A flexible element is needed between two steel coupling hubs that join a 2 hp motor to a gearbox, one in each of 2,000 products a year. The hubs are 65 mm across and their faces stand 20 mm apart; each has three jaws, 17.5 mm long, that reach inward to a 39 mm circle, and when the two sets interlock they leave six parallel gaps of 14 mm, 60° apart. It must pass 8.1 N m in either direction at 1,750 rpm, keep the hubs from touching, let the motor's jaws slide in unseen, and stand traces of gear oil.

Six legs fill the six gaps between the jaws, so three are loaded whichever way the torque acts: 8.1 / 0.0258 / 3 = 105 N each. At 14 mm wide they fit without clearance, and a reversal causes no knock.

NBR cushions the drive and tolerates oil. Compression moulding forms the part in one piece.

The legs are 15 mm thick, the length over which the two sets of jaws overlap (17.5 + 17.5 - 20). Their edges have 2 mm chamfers, which guide the jaws in when the motor is offered up blind. That leaves 11 mm of flat flank over 12.5 mm of radius, and the pressure is 105 / 137 = 0.8 MPa.

A 38 mm ring with a 30 mm hole joins the legs and clears the jaws by 0.5 mm. Pips 6 mm across stand 2.5 mm proud on both sides of each leg, filling the 20 mm between the hubs and keeping them apart.

CAD program (CadQuery, mm):

```python
"""Spider."""

import cadquery as cq

HUB_D = 65
HUB_GAP = 20
JAW_IN_D = 39
JAWS = 3
SPIDER_T = 15
SPIDER_HOLE = 30
LEG_W = 14
LEG_LEAD = 2

# the chamfers lead the jaws in
leg = cq.Workplane("XY").box(HUB_D, LEG_W, SPIDER_T).edges("|X").chamfer(LEG_LEAD)
spider = leg
for i in range(1, JAWS):
    spider = spider.union(leg.rotate((0, 0, 0), (0, 0, 1), i * 360 / JAWS))

rim = cq.Workplane("XY").circle(HUB_D / 2 - 0.5).extrude(SPIDER_T / 2, both=True)
hub = cq.Workplane("XY").circle(JAW_IN_D / 2 - 0.5).extrude(SPIDER_T / 2, both=True)
bore = cq.Workplane("XY").circle(SPIDER_HOLE / 2).extrude(SPIDER_T, both=True)

# pips keep the hubs apart
pips = (
    cq.Workplane("XY")
    .polarArray(HUB_D / 2 - 7, 0, 360, 2 * JAWS)
    .circle(3)
    .extrude(HUB_GAP / 2, both=True)
)

result = spider.intersect(rim).union(hub).cut(bore).union(pips)
```
